A pump rotor levitated at 36,500 rpm needs a spindle that carries its magnetic parts, passes on 0.22 N m  and lands on dry backup bearings when levitation stops. Below the rotor's seating face come a bearing of 40 mm bore from 17.8 to 24.8 mm, a 128 mm stack of rings, 29 mm in bore, from 31 mm, with a 5 mm M24 × 1 nut, a bearing pair of 15 mm bore from 168.8 to 182.8 mm, and a thrust disc of 12 mm bore, 16.55 mm long, with an M8 nut. Above the face the aluminium rotor has a 20 mm bore through a 34 mm web, closed by a plate that must not trap gas, and six M5 bolts on a 33 mm circle; the backup play is 0.1 mm radially and 0.15 mm axially, nitrogen normally keeps process gas away, and 600 are wanted yearly.

Landing while still turning calls for hard journals, so the shaft is turned from 42CrMo4, hardened and ground. Nickel plating protects it when the nitrogen is off.

- **Order of diameters.** Below the 44 mm collar the seats get smaller, so rings, disc and nuts slide on from one end.
- **Backup journals.** They are 39.8 and 14.8 mm, 0.1 mm clear of their bearings all round. A 19 mm shoulder stops 0.15 mm above the lower pair.
- **Ring seat.** It is 28.98 mm, a sliding fit. It ends 2.5 mm inside the stack, so the nut always clamps the rings.
- **Spigot.** At 20.06 mm it is a shrink fit, at full speed as well as at rest. At full speed the aluminium bore grows by about 0.03 mm, and warming by 50 °C opens it 0.012 mm more, so about 0.018 mm of the 0.06 mm of interference is left. A spigot of 20.024 mm would lose all of its 0.024 mm, and only friction under the bolts would keep the rotor centred. For joining, the rotor is heated to 150 °C and the spigot chilled to -40 °C, so that it slips in with about 0.015 mm to spare. It ends 0.5 mm inside the web, so the plate clamps the rotor.
- **Reliefs.** Grooves 1.5 mm wide at three shoulders let the grinding wheel run out.
- **Breather.** A 4 mm bore from the top meets two 3 mm cross holes in the collar, which empties the room under the plate.

CAD program (OpenSCAD, mm):

```openscad
// Shaft.

$fn = 96;
eps = 0.01;

PITCH = 0.8;  // of the M5 thread
EDGE = 0.5;
SLIDE = 0.01;
ROTOR_SHRINK = 0.03;  // on the radius; speed and warmth open the rotor's bore by 0.021
PAD_H = 15;
LEG_H = 33;
PLATE_T = 11;
PLATE_Z = PAD_H + LEG_H;
BASE_Z = PLATE_Z + PLATE_T;
BASE_H = 144;
BOSS_H = 95;
CASE_Z = BASE_Z + BASE_H + 1;  // the pump's case stands 1 mm above its base
WEB_T = 34;
ROTOR_Z = CASE_Z + 92;
ROTOR_BOLT_M = 5;
ROTOR_BOLT_R = 16.5;
ROTOR_BOLT_N = 6;
VENT_W = 3;
THRUST_GAP = 0.5;
BACKUP_GAP = 0.1;
END_PLAY = 0.15;
TOP_BEARING_BORE = 40;  // 6808
FOOT_BEARING_BORE = 15;  // 7902
FOOT_BEARING_WIDTH = 7;
PROUD = 0.2;
COLUMN_Z = BASE_Z + BOSS_H;
COLUMN_DROP = 27;
SPIGOT_R = 10;
SPIGOT_L = WEB_T - 0.5;
COLLAR_R = 22;
COLLAR_T = 14;
JOURNAL_L = 17;
BREATHER_D = 4;
BREATHER_L = 43;
RELIEF_W = 1.5;
RELIEF_DEPTH = 0.3;
SEAT_R = 14.5;
SHOULDER_R = 9.5;
DISC_BORE_R = 6;
NUT_M = 8;
NUT_GRIP = 9.5;
// rings on the shaft
SENSOR_L = 8;
UPPER_L = 28;
MOTOR_L = 24;
LOWER_L = 16;
SHORT_L = 8;
LONG_L = 14;
STACK_M = 24;
STACK_PITCH = 1;
STACK_NUT_H = 5;
STACK_RELIEF = 2.5;
RINGS_L = 2 * (SENSOR_L + SHORT_L + LONG_L) + UPPER_L + MOTOR_L + LOWER_L;
CUP_Z = COLUMN_Z - COLUMN_DROP;
UPPER_CUP_H = 22;
DISC_T = 8;
GAP_RING_H = DISC_T + 2 * THRUST_GAP;
GAP_RING_Z = CUP_Z - UPPER_CUP_H - GAP_RING_H;
DISC_Z = GAP_RING_Z + THRUST_GAP;
HUB_Z = CUP_Z + PROUD - 2 * FOOT_BEARING_WIDTH - END_PLAY;

ROTOR_THREAD = 8.5;

// Heights on the shaft, from the top of its collar
journal = -COLLAR_T - JOURNAL_L;
rings = journal - RINGS_L;
foot = HUB_Z - ROTOR_Z;
nut = DISC_Z - ROTOR_Z;

spigot_r = SPIGOT_R + ROTOR_SHRINK;
seat_r = SEAT_R - SLIDE;
disc_r = DISC_BORE_R - SLIDE / 2;

// Radius, lower end and lead-in chamfer of each step, from the spigot down
shaft_steps = [
    [spigot_r, 0, 0],
    [COLLAR_R, -COLLAR_T, 0],
    [TOP_BEARING_BORE / 2 - BACKUP_GAP, journal, 0],
    [seat_r, rings + STACK_RELIEF, EDGE],
    [STACK_M / 2 - STACK_PITCH, rings, 0],
    [STACK_M / 2, rings - STACK_NUT_H - EDGE, 0.7],
    [SHOULDER_R, CUP_Z + PROUD + END_PLAY - ROTOR_Z, 0],
    [FOOT_BEARING_BORE / 2 - BACKUP_GAP, foot, 0],
    [disc_r, nut + 3, EDGE],
    [NUT_M / 2 - 1, nut, 0],
    [NUT_M / 2, nut - NUT_GRIP, 1]
];

// Radius and lower end of the grinding relief at each shoulder that another piece sits against
shaft_reliefs = [
    [spigot_r, 0],
    [seat_r, journal - RELIEF_W],
    [disc_r, foot - RELIEF_W]
];

// Corners of one step, whose upper end is at top
function step_corners(step, top) = [
    [step[0], top],
    [step[0], step[1] + step[2]],
    if (step[2] > 0) [step[0] - step[2], step[1]]
];

// Half section of the turned shaft
module section() {
    difference() {
        polygon([
            [0, SPIGOT_L],
            [spigot_r - 1, SPIGOT_L],
            for (i = [0 : len(shaft_steps) - 1])
                each step_corners(shaft_steps[i], i == 0 ? SPIGOT_L - 1 : shaft_steps[i - 1][1]),
            [0, nut - NUT_GRIP]
        ]);
        for (relief = shaft_reliefs)
            translate([relief[0] - RELIEF_DEPTH, relief[1]])
                square([RELIEF_DEPTH + eps, RELIEF_W]);
    }
}

// Blind thread, drilled two pitches deeper
module tap(m, depth) {
    translate([0, 0, -depth])
        cylinder(d = m, h = depth + eps);
    translate([0, 0, -depth - 2 * PITCH])
        cylinder(d = m - PITCH, h = depth + 2 * PITCH + eps);
}

difference() {
    rotate_extrude() section();

    for (i = [0 : ROTOR_BOLT_N - 1])
        rotate([0, 0, 360 * i / ROTOR_BOLT_N])
            translate([ROTOR_BOLT_R, 0, 0])
                tap(ROTOR_BOLT_M, ROTOR_THREAD);

    // the room under the washer plate breathes purge gas
    translate([0, 0, SPIGOT_L - BREATHER_L])
        cylinder(d = BREATHER_D, h = BREATHER_L + eps);
    translate([0, 0, -COLLAR_T / 2])
        rotate([90, 0, 0])
            cylinder(d = VENT_W, h = 2 * (COLLAR_R + eps), center = true);
}
```
